Two of these discs work side by side in a reducer, each orbiting 1.15 mm off the axis inside forty 5 mm pins on a 120 mm circle and turning back by 1/39 of a turn per orbit, with 205 N m rated and 1,030 N m at an emergency stop. From the disc's centre, three roller sets of 33 mm outside diameter sit at 33.75 mm radius, 120 degrees apart, and three posts, which don't orbit, pass between them, bounded by radii of 22 and 49 mm, by 22 mm arcs about the roller centres and by 5 mm corners. Each disc has 10.2 mm of axial room, a gripper lifts it by its middle, the second disc is thrown the opposite way, play on the driving flanks must stay near a micron, and 24,000 are made a year.

A step of 1/39 of a turn per orbit fixes 39 lobes, one fewer than the pins. Pins and rollers both run directly on the disc, so it is 100Cr6, forged, machined and hardened through. Faces and crank bores are ground first, then the lobes from those bores.

The lobes stand 0.001 mm clear of the pins on the driving flanks and 0.003 mm at tips and roots. The roots are turned a quarter pitch from the crank bores. Turning the disc over shifts them by half a pitch, which suits the opposite throw, so one piece serves both places.

Windows follow the posts with a 1.5 mm gap, of which the orbit uses 1.15 mm. That leaves 4 mm of wall beside each crank bore. The 28 mm centre hole for the gripper leaves 3.25 mm, the thinnest wall. The disc is 10 mm thick, and 0.3 mm chamfers on the lobes lead the pins in.

The part in CadQuery (millimetres):

```python
"""Cycloid disc."""

from math import asin, cos, pi, sin
import cadquery as cq

PINS = 40
LOBES = PINS - 1
PIN_CIRCLE_D = 120
PIN_D = 5
ECCENTRICITY = 1.15
LOBE_PLAY, TIP_PLAY = 0.001, 0.003  # on the flanks that drive; at tips and roots
ROOT_ANGLE = 90 / LOBES  # a quarter pitch off the crank bores, so that one disc turned over is the other
DISC_T = 10
DISC_HOLE_D = 28
WINDOW_GAP = 1.5  # round each post, for the orbit
MODULE, PINION_TEETH, GEAR_TEETH = 1.25, 13, 41
CRANKS = 3
CRANK_R = MODULE * (PINION_TEETH + GEAR_TEETH) / 2
EDGE_BREAK = 0.3
ECCENTRIC_D = 25
NEEDLE_D = 4
DISC_BORE_D = ECCENTRIC_D + 2 * NEEDLE_D
POST_INNER_R = 22
POST_OUTER_R = 49
POST_FLANK_R = 22
POST_CORNER_R = 5


def posts(length, grow=0):
    """The three posts between the cranks; grown, the windows that they pass through."""
    flanks = (
        cq.Workplane("XY")
        .polarArray(CRANK_R, 0, 360, CRANKS)
        .circle(POST_FLANK_R - grow)
        .extrude(length)
    )
    return (
        cq.Workplane("XY")
        .circle(POST_OUTER_R + grow)
        .circle(POST_INNER_R - grow)
        .extrude(length)
        .cut(flanks)
        .edges("|Z")
        .fillet(POST_CORNER_R + grow)
    )


def lobe_point(lobes, offset=0, z=0):
    """The point of the disc's outline that lies so many lobes on from the first root, moved outward by offset."""
    t = 2 * pi * lobes / LOBES
    # Thinner pins on a smaller circle generate it, which frees tips and roots more than the steepest part of the flank
    steepest = asin(2 * ECCENTRICITY * PINS / PIN_CIRCLE_D)
    shrink = (TIP_PLAY - LOBE_PLAY) / (1 - cos(steepest))
    circle, inset = PIN_CIRCLE_D / 2 - shrink, PIN_D / 2 + TIP_PLAY - shrink - offset
    slow, fast = cq.Vector(cos(t), sin(t), 0), cq.Vector(cos(PINS * t), sin(PINS * t), 0)
    normal = (slow * circle - fast * (ECCENTRICITY * PINS)).normalized()
    return slow * circle - fast * ECCENTRICITY - normal * inset + cq.Vector(0, 0, z)


def lobed_outline(offset, z):
    steps = [(1 - cos(pi * k / 40)) / 4 + k / 80 for k in range(41)]  # closer together in the roots
    lobe = cq.Edge.makeSpline([lobe_point(step, offset, z) for step in steps])
    return cq.Wire.assembleEdges(
        [lobe.moved(cq.Location((0, 0, 0), (0, 0, 1), ROOT_ANGLE + 360 * k / LOBES)) for k in range(LOBES)]
    )


# The edges of the lobes are chamfered, to lead the pins in
sections = [(0, -EDGE_BREAK), (EDGE_BREAK, 0), (DISC_T - EDGE_BREAK, 0), (DISC_T, -EDGE_BREAK)]
blank = cq.Solid.makeLoft([lobed_outline(offset, z) for z, offset in sections], True)

result = (
    cq.Workplane("XY", origin=(0, 0, DISC_T), obj=blank)
    .pushPoints([(0, 0)])
    .hole(DISC_HOLE_D)
    .polarArray(CRANK_R, 0, 360, CRANKS)
    .hole(DISC_BORE_D)
    .edges("%CIRCLE")
    .chamfer(EDGE_BREAK)
    .cut(posts(DISC_T, WINDOW_GAP))
)
```
